- Hangs the left wheel's servo under the flat deck of a small robot truck.
- Datum: on the deck's underside, above the axle, in the plane of the servo's outer face; x outward, y rear, mm.
- Servo: axle 29.5 below the deck. M2.5 threads 10.5 ahead of the axle and 41.5 behind it, 13.5 above and below it. Its horn, 26 across, turns and stands 2.5 out of the face.
- A rotating hub begins at x 2.5, 28 across, and widens to 40 at x 5.5. The deck ends at x 2.
- Deck: four M2.5 screws from above on a 22 circle round (-18.5, 4), first at -22.5° from x. Nobody can hold a nut there.
- Wheel load 17 N upward at x 17; torque up to 3.3 N m if the wheel jams.
- Dry sand on the floor. 20 a year.

The servo's face stands upright and the deck lies flat, so an angle with one bend joins them. I make it from 1.9 mm aluminium 5052-H32, laser cut, bent and black anodised. That thickness ends at x 1.9, inside the deck's edge and 0.6 mm short of the hub.

The flange is 64 mm long and 47.5 mm deep, which leaves 4.5 mm or more from the servo's screw centres to the edges. A 27.5 mm hole lets the horn turn with 0.75 mm all round. The two front servo screws sit 17.1 mm from the axle, under the hub's wide part. Cap heads, 4.5 mm across and 2.5 mm high, end at x 4.4, 1.1 mm short of it, and clear the hub's 28 mm neck by 0.85 mm; a washer would use up that gap.

The web reaches 37 mm inward, past the whole screw circle. Its four 4.2 mm holes take self-clinching nuts, so the screws can be driven from above with one hand.

The wheel's 17 N acts 35.5 mm outside the circle's centre: 604 N mm. Across the web, less one nut hole, that gives 604/(59.8 x 1.9²/6) = 17 MPa, against a yield of about 190 MPa. A jammed wheel's 3.3 N m twists the web: 3 x 3,300/(64 x 1.9²) = 43 MPa in shear, also well below yield.

The model, in build123d:

```python
"""Left wheel bracket; its origin lies on its outer face, 1.9 mm outside the brief's datum."""

import math
from build123d import *

SIDES = (1, -1)  # left, right
T = 1.9  # the stock sheet nearest to 2 mm
BEND_R = T  # inside radius
CORNER_R = 3
M25_CLEAR = 2.9
CLINCH_HOLE = 4.2
PCD, PCD_TURN = 22, -22.5  # circle of the deck's screws, and the angle of the first
DECK_Z = 72
MOUNT_X, MOUNT_Y = 54.5, 47.5  # centre of that circle, from the robot's middle and the deck's front edge
SERVO_HOLE_X = 13.5
SERVO_ROWS = (10.5, -41.5)
AXLE_Y, SERVO_FACE_X = 43.5, 73
BRACKET_FRONT, BRACKET_REAR, BRACKET_BELOW, BRACKET_WEB, HORN_CLEAR = 18, 46, 18, 37, 27.5
TYRE_D = 85
AXLE_Z = TYRE_D / 2


def circle_of(count, turn, centre=(0, 0), d=PCD):
    angles = [math.radians(turn + k * 360 / count) for k in range(count)]
    return [(centre[0] + d / 2 * math.cos(a), centre[1] + d / 2 * math.sin(a)) for a in angles]


BRACKET_SERVO_HOLES = [(s * SERVO_HOLE_X, y) for y in SERVO_ROWS for s in SIDES]


def bent_section(centre, width, height):
    """A closed ring of sheet with these outer sizes; a bent piece is a part of it."""
    with BuildSketch() as ring:
        with Locations(centre):
            RectangleRounded(width, height, BEND_R + T)
            RectangleRounded(width - 2 * T, height - 2 * T, BEND_R, mode=Mode.SUBTRACT)
    return ring.sketch


def bracket_nuts(side):
    """Centres of the deck's screws, from the top of a wheel bracket's outer face over the axle."""
    return circle_of(4, PCD_TURN, (side * (MOUNT_X - SERVO_FACE_X - T), MOUNT_Y - AXLE_Y))


side = 1

length, middle = BRACKET_FRONT + BRACKET_REAR, (BRACKET_REAR - BRACKET_FRONT) / 2
axle = AXLE_Z - DECK_Z
drop = BRACKET_BELOW - axle
with BuildPart() as bracket:
    extrude(Plane.XZ * bent_section((-BRACKET_WEB, -drop), 2 * BRACKET_WEB, 2 * drop), amount=length, both=True)
    with BuildSketch(Plane.YZ):  # outline of the flange
        with Locations((middle, 0)):
            RectangleRounded(length, 2 * drop, CORNER_R)
    extrude(amount=-2 * BRACKET_WEB, mode=Mode.INTERSECT)
    with BuildSketch():  # outline of the web
        with Locations((0, middle)):
            RectangleRounded(2 * BRACKET_WEB, length, CORNER_R)
    extrude(amount=-drop, mode=Mode.INTERSECT)
    with Locations(Plane.YZ):
        with Locations((0, axle)):
            Hole(HORN_CLEAR / 2, T)
        with Locations(*[(-y, axle + x) for x, y in BRACKET_SERVO_HOLES]):
            Hole(M25_CLEAR / 2, T)
    if side < 0:
        mirror(about=Plane.YZ, mode=Mode.REPLACE)
    with Locations(*bracket_nuts(side)):  # after the mirroring, as a right bracket's circle is turned the same way
        Hole(CLINCH_HOLE / 2, T)

result = bracket.part
```
